Drillers tie a coil of hose on the roof of their rig for the drive between sites. They need fixed points for rope or small hooks.

- Seat: a flat roof of 3 mm steel sheet, with a side panel's flange beneath it. The point is welded on, 18 mm in from the roof's edge.
- Screw heads hold the roof down 80 mm or more from the point's middle, along the edge.
- Rope or hook: up to 14 mm thick.
- Load: 500 N in any direction, from a 35 kg coil on rough ground.
- It must not catch sleeves.
- Painted, outdoors.
- 160 a year, four to a rig.

The load is small, so the thin roof matters more than the lug: the foot has to spread the pull. I make the lug a flat plate, 6 mm thick and 60 mm long at its foot, welded along both sides. It stays 50 mm clear of the nearest screw's centre.

An 18 mm hole passes a 14 mm rope or hook with room to thread it. Its centre is only 20 mm above the roof, which keeps the lever short. A rope or hook round the steel above the hole pulls 34.5 mm up: 500 N sideways then gives 17 N m at the foot, or 48 MPa in the plate. If only the 60 mm of roof along the foot took all of that, the 3 mm sheet would see 192 MPa, still under the 235 MPa at which mild steel yields.

The plate narrows toward its top, 40 mm up, with 12 mm radii at the upper corners so that sleeves slide off. At least 11 mm of steel remains round the hole. It is laser-cut from S235, which suits the weld to the sheet.

CAD program (CadQuery, mm):

```python
"""Roof lug, drawn lying flat: its foot is on y = 0, and y points up from the roof."""

import cadquery as cq

ROOF_LUG_W = 60
ROOF_LUG_H = 40
ROOF_LUG_T = 6
ROOF_LUG_HOLE = 18


def make_roof_lug():
    x = ROOF_LUG_W / 2
    return (
        cq.Workplane("XY")
        .polyline([(-x, 0), (x, 0), (x / 2, ROOF_LUG_H), (-x / 2, ROOF_LUG_H)])
        .close()
        .extrude(ROOF_LUG_T)
        .edges("|Z and >Y")
        .fillet(12)
        .faces(">Z")
        .workplane(origin=(0, ROOF_LUG_H / 2, 0))
        .hole(ROOF_LUG_HOLE)
    )


result = make_roof_lug()
```
